At the tail of the left server slide a fixed piece must hold one end of a cable arm and stop the slide's middle member when it closes. Datum: x rearward from the front post, y up from mid-height, z from the slide's back.

- It sits on the outer member's web at z 1.5, between walls whose flat floor is 33.7 mm wide. That member ends at x 735. Four 3 mm rivets: x 716 and 728, y ±9. A clip is riveted on at x 727.5, y 0, with a 4 mm rivet.
- The middle member's web, z 3.5 to 5, must stop at x 701 under up to 1 kN.
- The inner member's walls pass over that stop. Their lower edges are at y ±11.5, z 5.3, their inner faces at y ±11, z 7, and they may come 1.9 mm low.
- The arm clips on an upright tongue 22 mm wide and 1.5 mm thick at x 796, ending at z 32, with a 6 mm hole at z 24. The arm weighs 20 N.
- Overall height under 44.45 mm. 50,000 a year.

One pressing can do both jobs: 1.5 mm S355 from a progressive die, tumbled and zinc plated. The tongue's thickness sets the sheet.

The front edge turns up into a tab 21 mm wide whose face stands at x 701. The web meets it about 2.5 mm above the plate's mid-plane, so 1 kN bends it with 2.5 N m. Over 7.9 mm³ that is 320 MPa, just under yield. Full-height square shoulders would leave the passing walls only 0.5 mm of room to drop, and they can drop 1.9 mm. I slope the shoulders at 25 degrees, which leaves 2.7 mm.

The tang is 32 mm wide, to lie on the flat floor between the outer member's bends. Behind that member the plate widens, and two ribs 1 mm high stiffen it where it leaves its support.

The tongue is folded up at the lower edge and joggled 3 mm outward. A lobe at the rear has a further 6 mm eye.

The part in FreeCAD (millimetres):

```python
"""Left cable arm plate. Its upturned front tab is the closed stop of the intermediate member; the post takes the arm's support pin."""

import FreeCAD as App
import Part
from FreeCAD import Vector
from math import cos, radians, tan

T = 1.5
OUTER_END = 735
MID_END = 701
RIVET = 3
HOLLOW_RIVET = 4
HOLE_PLAY = 0.1
PLATE_RIVETS = [(x, y) for x in (716, 728) for y in (-9, 9)]
CLIP_X = 727.5
MOUNT_T = 1.5
PLATE_TANG_W, PLATE_STOP_W, PLATE_STOP_Z, PLATE_STOP_SLOPE = 32, 21, 6.5, 25
PLATE_W, PLATE_STEP_X, PLATE_STEP, PLATE_END, POINT_X = 38, 773, 2.5, 804, 828
EYE_X, EYE_Y, EYE_R, EYE_HOLE = 815, 4, 8, 6
POST_X, POST_W, POST_Y, POST_Z = 796, 22, 16.5, 32
POST_JOGGLE, POST_JOGGLE_Z, POST_HOLE, POST_HOLE_Z = 3, 10, 6, 24
PLATE_RIBS = [dict(at=(748, y), l=16, w=3, h=1) for y in (-12.5, 12.5)]


def polygon(points):
    return Part.Face(Part.makePolygon(points + points[:1]))


def bent(points, normal, t, radius):
    """Section of a sheet from the corners of its middle line; radius is inside."""

    def beside(point, along):
        return point + along.cross(normal) * (t / 2)

    # Up one side of the sheet and back down the other
    edges = []
    here = beside(points[0], (points[0] - points[1]).normalize())
    for way in (points, points[::-1]):
        start = beside(way[0], (way[1] - way[0]).normalize())
        edges.append(Part.LineSegment(here, start).toShape())
        here = start
        for before, corner, after in zip(way, way[1:], way[2:]):
            into, onward = (corner - before).normalize(), (after - corner).normalize()
            half_angle = into.getAngle(onward) / 2
            setback = (radius + t / 2) * tan(half_angle)
            inward = (onward - into).normalize()
            centre = corner + inward * ((radius + t / 2) / cos(half_angle))
            first = beside(corner - into * setback, into)
            last = beside(corner + onward * setback, onward)
            middle = centre - inward * (first - centre).Length
            edges.append(Part.LineSegment(here, first).toShape())
            edges.append(Part.Arc(first, middle, last).toShape())
            here = last
        end = beside(way[-1], (way[-1] - way[-2]).normalize())
        edges.append(Part.LineSegment(here, end).toShape())
        here = end
    return Part.Face(Part.Wire(edges))


def pierce(body, points, d):
    for x, y in points:
        body = body.cut(Part.makeCylinder(d / 2, 100, Vector(x, y, -50)))
    return body


def rib(body, z, t, at, l, w, h):
    """An embossed rib that stands on the face at z."""
    x, y = at
    reach = (l - w) / 2
    bead = polygon([
        Vector(x - reach, y - w / 2 - h, z),
        Vector(x - reach, y + w / 2 + h, z),
        Vector(x - reach, y + w / 2, z + h),
        Vector(x - reach, y - w / 2, z + h),
    ]).extrude(Vector(2 * reach, 0, 0))
    # Half a cone rounds each end
    for side in (-1, 1):
        centre = Vector(x + side * reach, y, z)
        end = Part.makeCone(w / 2 + h, w / 2, h, centre, Vector(0, 0, 1), 180)
        end.rotate(centre, Vector(0, 0, 1), -90 * side)
        bead = bead.fuse(end)
    bead = bead.removeSplitter()
    return body.fuse(bead).cut(bead.translated(Vector(0, 0, -t)))


web, tang, edge, root = T + MOUNT_T / 2, PLATE_TANG_W / 2, PLATE_W / 2, POST_Y - 2 * MOUNT_T
x0, x1, x2 = MID_END + 3 * MOUNT_T, OUTER_END + 1, POST_X - POST_W / 2 - 3
outline = [(x0, -tang), (x1, -tang), (x1 + 4, -edge), (x2, -edge), (x2, 1 - root), (x2 + POST_W + 6, 1 - root),
           (x2 + POST_W + 6, -edge), (POINT_X, -edge), (POINT_X, 4 - edge), (EYE_X, -EYE_R), (EYE_X, EYE_Y + EYE_R),
           (PLATE_END + 1, EYE_Y + EYE_R), (PLATE_END, edge + PLATE_STEP), (PLATE_STEP_X + 2, edge + PLATE_STEP),
           (PLATE_STEP_X - 2, edge), (x1 + 4, edge), (x1, tang), (x0, tang)]
foot, knee = MOUNT_T / 2 - POST_Y, T + 2 * MOUNT_T
post = [(2 - root, web), (foot, web), (foot, POST_JOGGLE_Z), (foot - POST_JOGGLE, POST_JOGGLE_Z + POST_JOGGLE), (foot - POST_JOGGLE, POST_Z)]
stop = [(x0 + 1, web), (MID_END + MOUNT_T / 2, web), (MID_END + MOUNT_T / 2, PLATE_STOP_Z)]

flat = polygon([Vector(x, y, T) for x, y in outline]).extrude(Vector(0, 0, MOUNT_T))
flat = flat.makeFillet(1.2, [e for e in flat.Edges if e.BoundBox.ZLength > MOUNT_T / 2])
eye = Vector(EYE_X, EYE_Y, T)
flat = flat.fuse(Part.makeCylinder(EYE_R, MOUNT_T, eye)).cut(Part.makeCylinder(EYE_HOLE / 2, MOUNT_T, eye))

half = PLATE_STOP_W / 2
tab = bent([Vector(x, -half, z) for x, z in stop], Vector(0, 1, 0), MOUNT_T, MOUNT_T).extrude(Vector(0, PLATE_STOP_W, 0))
# The inner member's walls pass over the tab's sloped shoulders
slope = (PLATE_STOP_Z - knee) / tan(radians(PLATE_STOP_SLOPE))
for side in (-1, 1):
    shoulder = polygon([
        Vector(MID_END, side * half, knee),
        Vector(MID_END, side * half, PLATE_STOP_Z),
        Vector(MID_END, side * (half - slope), PLATE_STOP_Z),
    ]).extrude(Vector(MOUNT_T, 0, 0))
    tab = tab.cut(shoulder)

upright = bent([Vector(POST_X - POST_W / 2, y, z) for y, z in post], Vector(1, 0, 0), MOUNT_T, MOUNT_T).extrude(Vector(POST_W, 0, 0))
top_corners = [e for e in upright.Edges if e.BoundBox.ZMin > POST_Z - 0.1 and e.BoundBox.XLength < 0.1]
upright = upright.makeFillet(5, top_corners)
pin = Part.makeCylinder(POST_HOLE / 2, 20, Vector(POST_X, -POST_Y - 10, POST_HOLE_Z), Vector(0, 1, 0))

plate = flat.fuse(tab).fuse(upright.cut(pin)).removeSplitter()
plate = pierce(plate, PLATE_RIVETS, RIVET + HOLE_PLAY)
plate = pierce(plate, [(CLIP_X, 0)], HOLLOW_RIVET + HOLE_PLAY)
for bead in PLATE_RIBS:
    plate = rib(plate, T + MOUNT_T, MOUNT_T, **bead)

result = plate.removeSplitter()
Part.show(result)
```
